Fixed housing of an eight-way fuse box: it insulates sixteen contacts and carries a snap-on cover. Datum: panel z 0, box centre x 0, y 0; mm.

- Panel: M5 screws at ±(52.5, -2.5).
- Fuses: pitch 10 along x; bodies 19.1 x 5.1, seated at z 20.7; blades at y ±4.65.
- Contacts, from below, second row turned half round: 0.8 strip; U 4.8 wide, back at y 0.8, z 4 to 8.2; heel y 8.6, x -2 off the way's centre; leaves y 3.7 to 7.3, top z 20.4; at x +2, lug to y 11.8, z 13.4, tab sideways, z 2.8 to 10.8.
- Cover: lip 79.5 x 24.1 outside, 77.4 x 22 inside, to z 18.5; sponge gasket around it, underside z 19.7; hooks' tips at ±(43.6, 6.9), tops z 12.15, legs beyond x ±45.

Each contact: 20 N down, 80 N along its tab. Warm; 100,000 yearly.

The housing must insulate, spring and stay stiff beside warm contacts, so it is injection moulded in PA6-GF30.

Each contact has its own cell, open below, with 0.8 mm walls between neighbours and about 1.4 mm between the rows' backs. Two lances, 1 mm thick, hang in each cell. The U spreads them by 0.7 mm, at 1% strain, and their hooks snap under it to take the 20 N. A round seat takes a connector's push; a post behind the heel and the side wall take its pull.

Tab slots open at the bottom, so the wall's top stays whole as a sealing tongue. It ends at z 20.5, 0.8 mm into the gasket. Slides form the slots and their crush ribs, which pinch the strip by 0.05 mm a side.

The lip's channel leaves about 0.2 mm a side and 0.4 mm below. A window through each ear and end wall leaves a catch at z 12.2 without another slide. The ears are 3 mm thick, with 5.3 mm holes.

CAD program (CadQuery, mm):

```python
"""Base."""

from math import atan, degrees, radians, sqrt, tan
import cadquery as cq

WAYS, PITCH, BLADE_CENTRES = 8, 10, 9.3
LONGER = 55.4  # length less width of tray, tongue, gasket and cover
DRAFT, SHUT_DRAFT, WALL, INSIDE_R = 0.5, 3, 1.5, 0.6  # the steeper draft is for faces that run on into a shut-off
BODY_L, BODY_W, BODY_R = 89, 27, 1.2
SHOULDER_Z, SHOULDER_RUN, SHOULDER_DROP = 18, 3.3, 4
STEP_W, STEP_Z = 7.2, 17
OVERALL_L, EAR_T, EAR_TIP_W, EAR_R, EAR_EDGE_R, EAR_ROOT_R = 120, 3, 18, 5, 0.4, 0.6
HOLE_D, HOLE_X, HOLE_Y = 5.3, 52.5, 2.5  # for M5 screws
MARK_D, MARK_DEEP, MARK_AT = 6, 0.3, (55.4, 6)  # a mould mark
SEAM_L, SEAM_DEEP = 76, 0.05
TONGUE_Z, TONGUE_R = 20.5, 2  # presses on the gasket
CHANNEL_W, CHANNEL_Z = 24.5, 18.1  # takes the cover's lip
TRAY_W, TRAY_WALL, TRAY_Z, SEAT_Z = 21.6, 0.95, 24, 20.7  # the fuses stand on the seat
LEAD_IN = 0.4  # on the tray, the cover's lip and its levers' legs
GUIDE_T, GUIDE_L, GUIDE_GAP = 0.9, 1.6, 5.4
POCKET_W, CORING_L = 6.3, 2.4
CELL_Z, SPINE_T, FIN_T, POST_T, GALLERY_W = 14, 3, 0.8, 1.4, 2.6  # each terminal stands in a cell of its own
LANCE_X, LANCE_T, LANCE_W, LANCE_R = 2.45, 1, 3, 0.4  # two moulded lances carry each terminal
LANCE_REACH, LANCE_LAND, LANCE_TIP, LANCE_Z = 0.75, 0.6, 0.6, 1.8  # each reaches 0.7 under the metal
CELL_PLAY = 0.05  # at a terminal's back, heel and lug
END_CORING_X = 40.5
SLOT_W, SLOT_Z = 1, 11
CRUSH_R, CRUSH_PITCH, CRUSH = 0.5, 4.4, 0.05  # two pairs of crush ribs in each slot grip the tab's root
WINDOW_L, WINDOW_W, WINDOW_X, CATCH_Z = 4, 8.4, 45.6, 12.2
STRIP_T = 0.8
BEND_R = 1.6
U_Y, FOOT_Z, U_Z, HEEL_Y = 3.2, 4, 8.2, 8.6  # the terminal's body is a channel that stands on edge
LEAF_Y = 5.5
TAB_Z = 6.8
RIM_Z0 = 19.3
LEVER_Y = 6.9
SLOPE, SHUT_SLOPE = tan(radians(DRAFT)), tan(radians(SHUT_DRAFT))
WAY_X = [(i - (WAYS - 1) / 2) * PITCH for i in range(WAYS)]
CLIPS = [cq.Location((x, 0, 0), (0, 0, turn)) for turn in (180, 0) for x in WAY_X]
MID_R = BEND_R + STRIP_T / 2  # also how far a tab lies off its clip's centre
CELL_Y = BODY_W / 2 - WALL


def level(z):
    """A workplane at the height z."""
    return cq.Workplane("XY", origin=(0, 0, z))


def rounded(length, width, radius):
    """A rectangle with round corners."""
    return cq.Sketch().rect(length, width).vertices().fillet(radius)


def at_clips(part):
    """Copies of a part, one at each terminal."""
    solids = part.solids().vals()
    return cq.Workplane(obj=cq.Compound.makeCompound([s.moved(clip) for clip in CLIPS for s in solids]))


def make_cell():
    """The hollow for one terminal, open to the base's underside."""
    # A cell with a round seat for the terminal's back, and a deeper gallery along the side wall
    side, spine = (PITCH - FIN_T) / 2, SPINE_T / 2
    seat_r = BEND_R + STRIP_T + CELL_PLAY + U_Z * SLOPE
    seat_x = sqrt(seat_r**2 - (U_Y - spine) ** 2)
    cell = (
        level(0)
        .moveTo(-side, CELL_Y)
        .lineTo(-side, spine)
        .lineTo(-seat_x, spine)
        .threePointArc((0, U_Y - seat_r), (seat_x, spine))
        .lineTo(side, spine)
        .lineTo(side, CELL_Y)
        .close()
        .extrude(CELL_Z, taper=DRAFT)
    )
    gallery = (
        level(0)
        .moveTo(0, CELL_Y - GALLERY_W / 2)
        .rect(PITCH - FIN_T, GALLERY_W)
        .extrude(CHANNEL_Z - WALL, taper=DRAFT)
    )

    # A post behind the terminal's heel
    post_l = BODY_W / 2 - HEEL_Y
    post = (
        level(CHANNEL_Z)
        .moveTo(-MID_R, HEEL_Y + CELL_PLAY - (CHANNEL_Z - U_Z) * SLOPE + post_l / 2)
        .rect(POST_T + 2 * CHANNEL_Z * SLOPE, post_l)
        .extrude(-CHANNEL_Z, taper=DRAFT)
    )
    return cell.union(gallery).cut(post)


def make_lances():
    """Two arms that hang in a cell; the terminal pushes them apart, and their hooks snap under its lower edges."""
    face, back = [x + (CELL_Z - FOOT_Z) * SLOPE for x in (LANCE_X, LANCE_X + LANCE_T)]
    tip, nose = back - (CELL_Z - LANCE_Z) * SLOPE, LANCE_X - LANCE_REACH
    hook = [(LANCE_X, FOOT_Z), (nose, FOOT_Z), (nose, FOOT_Z - LANCE_LAND), (tip - LANCE_TIP, LANCE_Z), (tip, LANCE_Z)]
    root = [(back, CELL_Z), (back + 2 * LANCE_R, CELL_Z), (back, CELL_Z + LANCE_R), (face, CELL_Z)]
    lance = (
        cq.Workplane("XZ")
        .polyline(hook + root)
        .close()
        .extrude(-CELL_Y)
        .edges(cq.selectors.NearestToPointSelector((back, CELL_Y / 2, CELL_Z)))
        .fillet(LANCE_R)
    )

    # A lance seen from the end
    half = [(LANCE_W / 2 + (z - FOOT_Z) * SHUT_SLOPE, z) for z in (0, CELL_Z + LANCE_R)]
    outline = (
        cq.Workplane("YZ", origin=(-PITCH / 2, 0, 0))
        .polyline([(LEAF_Y + w, z) for w, z in half] + [(LEAF_Y - w, z) for w, z in half[::-1]])
        .close()
        .extrude(PITCH)
    )
    return lance.intersect(outline).mirror("YZ", union=True)


def make_slot():
    """The way out for a tab, less its crush ribs."""
    plane = cq.Workplane("XZ", origin=(MID_R, CELL_Y + 1.5 * WALL, 0))
    foot = SLOT_W / 2 + SLOT_Z * SLOPE
    slot = (
        plane.polyline([(-foot, 0), (foot, 0), (SLOT_W / 2, SLOT_Z), (-SLOT_W / 2, SLOT_Z)])
        .close()
        .extrude(2 * WALL)
    )
    ribs = (
        cq.Workplane("XZ", origin=(MID_R, CELL_Y + 1.5 * WALL, TAB_Z))
        .rarray(STRIP_T + 2 * (CRUSH_R - CRUSH), CRUSH_PITCH, 2, 2)
        .circle(CRUSH_R)
        .extrude(2 * WALL)
    )
    return slot.cut(ribs)


# Ears
side = [(OVERALL_L / 2, EAR_TIP_W / 2), (BODY_L / 2, BODY_W / 2), (-BODY_L / 2, BODY_W / 2), (-OVERALL_L / 2, EAR_TIP_W / 2)]
plan = (
    cq.Sketch()
    .polygon([*side, *[(-x, -y) for x, y in side], side[0]])
    .vertices("<X or >X")
    .fillet(EAR_R)
)
base = level(0).placeSketch(plan).extrude(EAR_T, taper=DRAFT)

# Block with sloping shoulders, a step in each, and the tongue on top
top_x = BODY_L / 2 - SHOULDER_Z * SLOPE - SHOULDER_RUN
foot_x = top_x + SHOULDER_Z * (SHOULDER_RUN / SHOULDER_DROP + SLOPE)
shoulders = (
    cq.Workplane("XZ", origin=(0, BODY_W, 0))
    .polyline([(-foot_x, 0), (foot_x, 0), (top_x, SHOULDER_Z), (-top_x, SHOULDER_Z)])
    .close()
    .extrude(2 * BODY_W)
)
block = (
    level(0)
    .rect(BODY_L, BODY_W)
    .extrude(SHOULDER_Z, taper=DRAFT)
    .intersect(shoulders)
    .edges("not #Z")
    .fillet(BODY_R)
)
base = base.union(block)
base = (
    base.edges("|Y")
    .filter(lambda e: abs(e.Center().x) < BODY_L / 2 and 0.9 * EAR_T < e.Center().z < 2 * EAR_T)
    .fillet(EAR_ROOT_R)
)
base = (
    base.edges()
    .filter(lambda e: abs(e.Center().x) > WINDOW_X and 0.9 * EAR_T < e.Center().z < 2 * EAR_T)
    .fillet(EAR_EDGE_R)
)
base = base.union(level(0).rect(BODY_L, STEP_W).extrude(STEP_Z, taper=DRAFT))
base = base.union(
    level(0).placeSketch(rounded(BODY_W + LONGER, BODY_W, TONGUE_R)).extrude(TONGUE_Z, taper=DRAFT)
)

# Each long wall lies a trace deeper between two mould seams
base = base.cut(
    level(RIM_Z0)
    .rarray(1, BODY_W + WALL - 2 * (SEAM_DEEP + RIM_Z0 * SLOPE), 1, 2)
    .rect(SEAM_L, WALL)
    .extrude(-RIM_Z0, taper=DRAFT)
)

# Channel for the cover's lip, and the tray with a pair of guides at each end of a fuse
base = base.cut(
    level(TONGUE_Z)
    .placeSketch(rounded(CHANNEL_W + LONGER, CHANNEL_W, TONGUE_R - (BODY_W - CHANNEL_W) / 2))
    .extrude(CHANNEL_Z - TONGUE_Z, taper=DRAFT)
)
lead_z = TRAY_Z - 2 * LEAD_IN
inset = (lead_z - CHANNEL_Z) * SLOPE
base = base.union(
    level(CHANNEL_Z)
    .placeSketch(rounded(TRAY_W + LONGER, TRAY_W, INSIDE_R))
    .extrude(lead_z - CHANNEL_Z, taper=DRAFT)
)
base = base.union(
    level(lead_z)
    .placeSketch(rounded(TRAY_W + LONGER - 2 * inset, TRAY_W - 2 * inset, INSIDE_R - inset))
    .extrude(2 * LEAD_IN, taper=degrees(atan(0.5 + SLOPE)))
)
room = TRAY_W - 2 * TRAY_WALL
base = base.cut(
    level(TRAY_Z).rect(2 * WAY_X[-1] + GUIDE_GAP, room).extrude(SEAT_Z - TRAY_Z, taper=DRAFT)
)
spread = 2 * (TRAY_Z - SEAT_Z) * SLOPE
bite = TRAY_WALL / 4  # the guides run into the tray's wall
guide_x = (PITCH - GUIDE_GAP - GUIDE_T) / 2
guide_y = (room - GUIDE_L + bite) / 2
base = base.union(
    level(SEAT_Z)
    .pushPoints(
        [(x + PITCH / 2 + dx, y) for x in WAY_X[:-1] for dx in (-guide_x, guide_x) for y in (-guide_y, guide_y)]
    )
    .rect(GUIDE_T + spread, GUIDE_L + bite + spread)
    .extrude(TRAY_Z - SEAT_Z, taper=DRAFT)
)

# Pockets down to the cells, and coring between the ways
base = base.cut(
    level(SEAT_Z)
    .rarray(PITCH, BLADE_CENTRES, WAYS, 2)
    .rect(2 * (LANCE_X + (SEAT_Z - FOOT_Z) * SLOPE), POCKET_W)
    .extrude(CELL_Z - SEAT_Z, taper=DRAFT)
)
base = base.cut(
    level(SEAT_Z)
    .rarray(PITCH, 1, WAYS - 1, 1)
    .rect(CORING_L, BLADE_CENTRES + POCKET_W)
    .extrude(CELL_Z + WALL - SEAT_Z, taper=DRAFT)
)

# Cells
base = base.cut(at_clips(make_cell()))

# Coring under the shoulders
base = base.cut(
    level(0)
    .rarray(END_CORING_X + BODY_L / 2 - WALL, 1, 2, 1)
    .rect(BODY_L / 2 - WALL - END_CORING_X, 2 * CELL_Y)
    .extrude(SHOULDER_Z - SHOULDER_DROP, taper=DRAFT)
)

# A window through each end wall and ear leaves the catch above it
window_x = WINDOW_X - WINDOW_L / 2
base = base.cut(
    level(0)
    .pushPoints([(-window_x, -LEVER_Y), (window_x, LEVER_Y)])
    .rect(WINDOW_L, WINDOW_W)
    .extrude(CATCH_Z, taper=SHUT_DRAFT)
)

# Lances in the cells, and a slot from each cell through the side wall, for the tab
base = base.union(at_clips(make_lances()))
base = base.cut(at_clips(make_slot()))

base = base.cut(
    level(0).pushPoints([(-HOLE_X, HOLE_Y), (HOLE_X, -HOLE_Y)]).circle(HOLE_D / 2).extrude(EAR_T)
)
base = base.cut(level(EAR_T).moveTo(*MARK_AT).circle(MARK_D / 2).extrude(-MARK_DEEP))

result = base
```
